A scribing divider is twirled between finger and thumb by a grip on top of its spring. The spring's crown is 1.4 mm thick and curves to a 22 mm mean radius in the legs' plane. Taking the top of the crown as datum, the grip stands upright over an eye 4.5 mm long in that plane and 3.5 mm wide, with 1 mm corners. At least 5 mm is free beneath the crown. The grip must not turn or work loose in the eye. It carries a 30 N press downward and a 50 N knock sideways at its top, in oily hands. The yearly need is 10,000.

Oily fingers call for a knurl, and the eye calls for a tenon with flats, so that the twirl does not rest on friction. I turn the handle from S355, an unleaded steel that can be riveted, mill the two flats and blacken it.

The grip is 7.5 mm in diameter and 27.5 mm tall, with a diamond knurl 0.2 mm deep and a low cone on top. Below the knurl, a neck 5 mm across and 1 mm long seats on the crown.

The tenon fills the eye's length and width and is riveted beneath to a head 6 mm across and 0.7 mm deep, which follows the crown's curve. A 50 N knock at the top bends the tenon across its flats: 50 x 27.5 / 7.3 = 190 MPa, about half the yield.

The part in FreeCAD (millimetres):

```python
"""Handle. Riveting swells its tenon tight in the bow's eye and spreads it under the crown; two flats carry the twirl."""

from math import hypot, pi, radians, tan

import FreeCAD as App
import Part
from FreeCAD import Vector

BOW_T = 1.4
BOW_WIDTH = 9
CROWN_R = 22
EYE_LENGTH = 4.5
EYE_WIDTH = 3.5
HANDLE_D, HANDLE_LENGTH, HANDLE_CONE = 7.5, 27.5, 1.5
GRIP_END = HANDLE_LENGTH - HANDLE_CONE
NECK_D, NECK_LENGTH = 5, 1
HANDLE_RIVET_D, HANDLE_RIVET_H = 6, 0.7
KNURL_PITCH, KNURL_ROW = 1.4, 1.1
KNURL_DEPTH, KNURL_FLANK, KNURL_FILL = 0.2, 35, 0.9  # low, flat-topped teeth
HANDLE_ROOT = HANDLE_D / 2 - KNURL_DEPTH


def knurl(root, start, end):
    """Diamonds on a cylinder of radius root, each row half a pitch round from the last."""
    count, rows = round(2 * pi * root / KNURL_PITCH), round((end - start) / KNURL_ROW)
    step, sunk = (end - start) / rows, KNURL_DEPTH / 3
    across, along = KNURL_FILL * KNURL_PITCH / 2, KNURL_FILL * step
    inset = (sunk + KNURL_DEPTH) * tan(radians(KNURL_FLANK))
    shrink = 1 - inset * hypot(across, along) / (across * along)

    corners = [(across, 0), (0, along), (-across, 0), (0, -along)]
    base = [Vector(root - sunk, y, z) for y, z in corners]
    top = [Vector(root + KNURL_DEPTH, y * shrink, z * shrink) for y, z in corners]
    outlines = [base[::-1], top]
    for i in range(4):
        j = (i + 1) % 4
        outlines.append([base[i], base[j], top[j], top[i]])
    faces = [Part.Face(Part.makePolygon(points + points[:1])) for points in outlines]
    diamond = Part.Solid(Part.Shell(faces))

    teeth = []
    for row in range(1, rows):
        for i in range(count):
            tooth = diamond.copy()
            angle = 180 * (row + 0.5) / count + 360 * i / count
            tooth.Placement = App.Placement(Vector(0, 0, start + row * step),
                                            App.Rotation(Vector(0, 0, 1), angle))
            teeth.append(tooth)
    return teeth


crown = Part.makeCylinder(CROWN_R - BOW_T / 2, BOW_WIDTH,
                          Vector(0, -BOW_WIDTH / 2, -BOW_T / 2 - CROWN_R), Vector(0, 1, 0))
rivet = Part.makeCylinder(HANDLE_RIVET_D / 2, HANDLE_RIVET_H,
                          Vector(0, 0, -BOW_T - HANDLE_RIVET_H)).common(crown)

tenon_length = BOW_T + HANDLE_RIVET_H
tenon = Part.makeCylinder(EYE_LENGTH / 2, tenon_length, Vector(0, 0, -tenon_length)).common(
    Part.makeBox(NECK_D, EYE_WIDTH, tenon_length, Vector(-NECK_D / 2, -EYE_WIDTH / 2, -tenon_length))
)

neck = Part.makeCylinder(NECK_D / 2, NECK_LENGTH)
grip = Part.makeCylinder(HANDLE_ROOT, GRIP_END - NECK_LENGTH, Vector(0, 0, NECK_LENGTH))
cone = Part.makeCone(HANDLE_ROOT, 0, HANDLE_CONE, Vector(0, 0, GRIP_END))
handle = grip.multiFuse([neck, cone, tenon, rivet] + knurl(HANDLE_ROOT, NECK_LENGTH, GRIP_END))

result = handle.removeSplitter()
Part.show(result)
```
